We need a removable cover for a small walking robot's hexagonal body. Datum: centre of the body's rim plane, z up, x through a corner.

- Body: 100 mm across flats, 2.2 mm wall. At each corner a recess runs 7.95 along both faces, 1.75 in from outside and 7.4 down.
- Six spring fingers, 7 wide, 15 clockwise of each side's middle: inward barbs reach 44.9 out, square to the side, at z -1.4.
- Two switch necks, 8 x 3.6, cross the rim 2.5 anticlockwise of the middles of the -30° and 90° sides, tops at z 1.5.
- Controller below: socket strips 2.5 wide at y 12.4 and -8.0, from x -28.3 to 12.3 at most, tops at z 2.9. Add-on boards plug into them with the cover on. Its radio can, between them, reaches z -2.4.
- A charging plug, 10.6 x 8.5, passes upright at (-2.7, -29.4).
- A notch in the body's rim, 10 wide and 1.2 deep at the middle of the 30° side, takes a fingernail to lift the cover.

It carries 1 N of boards and opens without tools. Dry rooms, up to 35 °C; 20 a year.

No screws: the cover is located by its corners and held by the body's own spring fingers. It is printed in PLA with its top on the bed, so the 2.4 mm edge chamfer rises at 45° and needs no support.

The top is 2.4 mm thick. Six corner tabs, 1.6 mm thick with 0.15 mm of play and a lead-in, drop into the recesses. Keepers 3 mm thick carry beads that pass under the fingers' barbs and overlap them by 0.45 mm. They are stout, so the fingers do the bending.

Two slots, 43 x 4 mm and 20.32 mm apart, clear the socket strips. An opening 12.5 mm long joins them at one end, which leaves a tongue held only at the other. A rib 6 mm wide stiffens it and stops 0.6 mm above the radio can.

The hatch is 11 x 9.6 mm, a little larger than the plug. The upper part of each switch notch is cut in the cover, so it lifts straight off.

The model, in build123d:

```python
"""Lid. z = 0 lies on the tray's rim."""

import math
from build123d import *

LEAD_IN, LAYER = 0.4, 0.2
APOTHEM = 50
WALL = 2.2
WALL_H = 18.4
TAB_W, TAB_H, TAB_T = 7.8, 7.4, 1.6
TAB_GAP = 0.15
LATCH_Y, LATCH_W, LATCH_T, LATCH_ROOM = -15, 7, (1.6, 1.2), 0.9  # six tapered fingers hold the lid; the wall shields and stops them
LATCH_Z, LATCH_BARB, LATCH_BITE, LATCH_ANGLE, LATCH_RAMP = 17, 0.8, 0.45, 55, 1.4
LATCH_BACK = APOTHEM - WALL - LATCH_ROOM
LATCH_CREST = LATCH_BACK - LATCH_T[1] - LATCH_BARB
LATCH_FALL = LATCH_BARB / math.tan(math.radians(LATCH_ANGLE))
KEEPER_T = 3
POST_T = 3.4
LID_H, LID_T, LID_CHAMFER = 4.2, 2.4, 2.4
SLOT_Y, SLOT_W, SLOT_FROM, SLOT_TO, BRIDGE_L = 1.8, 4, -29.5, 13.5, 12.5  # for boards stacked on the controller
RIB_W, RIB_H, RIB_FROM = 6, 3.6, -50  # under the tongue between the slots
HATCH_AT, HATCH = (-2.7, -29.4), (11, 9.6)  # passes a USB micro-B plug, 10.6 x 8.5 at most, to the charging socket
DIMPLES, DIMPLE_D, DIMPLE_H = [(-17, -19), (20, -19)], 3.5, 0.4  # in the lid's top
WINDOW_LEAD_IN = 0.3
SIDES = [-90 + 60 * k for k in range(6)]
FEATHER_ROWS = 20.32
SWITCH_AT, SWITCH_SIDES = (26.5, 2.5), (-30, 90)  # in a side's frame: one switch points at the -30° side, the other at the 90° side
SWITCH_PLACES = [Rot(0, 0, side) * Pos(SWITCH_AT) for side in SWITCH_SIDES]
STEM_T = 3.6
NECK_W = 8
KNOB_PLAY = 0.3
KNOB_Z = WALL_H + LID_H - LID_T - KNOB_PLAY


def hexagon(apothem):
    with BuildSketch(mode=Mode.PRIVATE) as outline:
        RegularPolygon(apothem, 6, major_radius=False)
    return outline.sketch


def corner_patches(along):
    """Six patches, each reaching `along` from a corner of the body down both of its faces."""
    corner = APOTHEM / math.cos(math.radians(30))
    x, y = corner - along / 2, along * math.cos(math.radians(30))
    reach = Vector(math.cos(math.radians(30)), 0.5) * POST_T * 1.5
    with BuildSketch(mode=Mode.PRIVATE) as patches:
        with PolarLocations(0, 6):
            Polygon((x - reach.X, reach.Y - y), (x + reach.X, -y - reach.Y), (x + reach.X, y + reach.Y), (x - reach.X, y - reach.Y), align=None)
    return patches.sketch


def knob_planes(seam):
    """The outer faces of the two walls that carry a knob; their origins lie on the seam between tray and lid."""
    return [Plane(at * Pos(APOTHEM - SWITCH_AT[0], 0, seam) * Plane.YZ.location) for at in SWITCH_PLACES]


def knob_notch():
    """The way for a knob's neck, part in the tray and part in the lid, each with its lead-in."""
    half, top = NECK_W / 2 + KNOB_PLAY, KNOB_Z + KNOB_PLAY - WALL_H
    bottom = top - STEM_T - 2 * KNOB_PLAY
    with BuildSketch(mode=Mode.PRIVATE) as outline:
        Polygon((0, bottom), (half, bottom), (half, -LEAD_IN), (half + LEAD_IN, 0), (half, LEAD_IN), (half, top), (0, top), align=None)
        mirror(about=Plane.YZ)
    return outline.sketch


LATCH_PLANES = [Plane(Rot(0, 0, side) * Plane.XZ.offset(-LATCH_Y).location) for side in SIDES]

ceiling, tongue_tip = LID_H - LID_T, SLOT_TO - BRIDGE_L
with BuildPart() as lid:
    extrude(hexagon(APOTHEM), amount=LID_H)
    chamfer(lid.edges().group_by(Axis.Z)[-1], LID_CHAMFER)
    extrude(hexagon(APOTHEM - WALL), amount=ceiling, mode=Mode.SUBTRACT)
    with BuildSketch():  # corner tabs locate it on the tray's posts
        add((corner_patches(TAB_W) & hexagon(APOTHEM)) - hexagon(APOTHEM - TAB_T))
    extrude(amount=TAB_GAP - TAB_H)
    with BuildSketch(Plane.XY.offset(TAB_GAP - TAB_H)):  # their lead-in
        add(hexagon(APOTHEM - TAB_T + LEAD_IN))
    extrude(amount=3 * LEAD_IN, taper=22, mode=Mode.SUBTRACT)
    with BuildSketch(*LATCH_PLANES):  # keepers, whose beads pass under the fingers' barbs
        bead = LATCH_CREST + LATCH_BITE
        face, z = bead - LATCH_BARB, LATCH_Z - WALL_H - LATCH_FALL * LATCH_BITE / LATCH_BARB - TAB_GAP
        Polygon((face - KEEPER_T, ceiling), (face - KEEPER_T, z - LATCH_RAMP), (face, z - LATCH_RAMP), (bead, z - LAYER), (bead, z),
                (face, z + LATCH_FALL), (face, ceiling), align=None)
    extrude(amount=LATCH_W / 2, both=True)
    with BuildSketch(*knob_planes(0)):
        add(knob_notch())
    extrude(amount=-WALL, mode=Mode.SUBTRACT)
    with BuildSketch(Plane.XZ.offset(-SLOT_Y)):  # rib
        Polygon((RIB_FROM, ceiling), (RIB_FROM + RIB_H, ceiling - RIB_H), (tongue_tip - 2 * RIB_H, ceiling - RIB_H), (tongue_tip - RIB_H / 2, ceiling), align=None)
    extrude(amount=RIB_W / 2, both=True)
    with BuildSketch():
        with Locations(((SLOT_FROM + SLOT_TO) / 2, SLOT_Y)):
            with GridLocations(0, FEATHER_ROWS, 1, 2):
                Rectangle(SLOT_TO - SLOT_FROM, SLOT_W)
        with Locations((SLOT_TO - BRIDGE_L / 2, SLOT_Y)):
            Rectangle(BRIDGE_L, FEATHER_ROWS)
        with Locations(HATCH_AT):
            Rectangle(*HATCH)
    extrude(amount=LID_H, mode=Mode.SUBTRACT)
    chamfer([e for wire in lid.faces().sort_by(Axis.Z)[-1].inner_wires() for e in wire.edges()], WINDOW_LEAD_IN)  # the openings' soft rims lie on the bed
    with Locations(*[(x, y, LID_H) for x, y in DIMPLES]):
        Hole(DIMPLE_D / 2, DIMPLE_H)

result = lid.part
```
